- The part joins a drone's motor to the two clamps on its arm.
- Measured from the rotor's axis, x along the arm, in mm.
- Motor, on top: a flat foot 48 across, with four M4 threads, 6 deep, on a 40 circle at 45° to the arm. Its screws are 8 long and come from below. In the foot's middle the lower bearing's seat is open, 24 across, and the shaft's end turns in it, 0.5 above the foot's face.
- Clamps, below: each 14 long and 44 wide, centred at x = ±52, with M3 threads at (−56,17), (−48,−17), (48,17) and (56,−17).
- The arm's tube, 25 across, runs between them, its axis 15 below the clamps' top faces.
- Load: 80 N upward in a gust, with 2.2 N m about the rotor's axis.
- Outdoors, under a rotor at 2,100 to 2,800 rpm.
- Needed: 12 a year.

Both neighbours offer flat faces, so a flat plate between them is enough: 6061-T6, cut by laser. It is 120 mm long, which covers both clamps, and as wide as they are, 44 mm.

The thickness is 3 mm. In a gust each clamp takes 40 N. At the motor's screws, 38 mm from the clamp's middle, that makes 1,520 N mm on a section 35 mm wide, or 29 MPa. The stress is low; the thickness is there for stiffness under a turning rotor. It also leaves 5 mm of an 8 mm screw in the motor's 6 mm threads.

Two windows of 18 × 20 mm, centred 40 mm from the rotor's axis, take out weight, and 24 mm of section remain beside each. The 24 mm hole in the middle keeps the plate clear of the motor's bearing and turning shaft. Across it 20 mm of width remain, which makes 51 MPa even without help from the motor's foot. The motor's screw heads are 2.2 mm high and sit over the tube's flanks, where it curves away, so they need no recess.

The model, in FreeCAD:

```python
"""Motor plate."""

import math
import FreeCAD as App
import Part
from FreeCAD import Vector

M3_CLEAR = 3.4
M4_CLEAR = 4.5
CLAMP_W = 44
CLAMP_SCREWS = 34
PLATE_SCREW_X = 4
BRACKET_SPAN = 104
BRACKET_L = 120
BRACKET_CORNER = 2
MOTOR_PLATE_T = 3
BRACKET_WINDOW_X, BRACKET_WINDOW = 40, (18, 20)
MOTOR_PCD = 40
BEARING_D = 24


def polar(r, angle):
    return r * math.cos(math.radians(angle)), r * math.sin(math.radians(angle))


def plate_holes(*radii):
    """The screws that hold the plate on its clamps."""
    return [(r - side * PLATE_SCREW_X, side * CLAMP_SCREWS / 2) for r in radii for side in (1, -1)]


def rounded_plate(length, width, radius, x=0):
    """A plate centred on (x, 0), with its upright edges rounded."""
    box = Part.makeBox(length, width, MOTOR_PLATE_T, Vector(x - length / 2, -width / 2, 0))
    upright = [e for e in box.Edges if e.BoundBox.ZLength > MOTOR_PLATE_T / 2]
    return box.makeFillet(radius, upright)


MOTOR_HOLES = [polar(MOTOR_PCD / 2, 45 + 90 * k) for k in range(4)]
BRACKET_HOLES = plate_holes(-BRACKET_SPAN / 2, BRACKET_SPAN / 2)

plate = rounded_plate(BRACKET_L, CLAMP_W, BRACKET_CORNER)
cuts = [Part.makeCylinder(BEARING_D / 2, MOTOR_PLATE_T)]
for x in (-BRACKET_WINDOW_X, BRACKET_WINDOW_X):
    cuts.append(rounded_plate(*BRACKET_WINDOW, 2 * BRACKET_CORNER, x))
for x, y in MOTOR_HOLES:
    cuts.append(Part.makeCylinder(M4_CLEAR / 2, MOTOR_PLATE_T, Vector(x, y, 0)))
for x, y in BRACKET_HOLES:
    cuts.append(Part.makeCylinder(M3_CLEAR / 2, MOTOR_PLATE_T, Vector(x, y, 0)))

result = plate.cut(cuts)
Part.show(result)
```
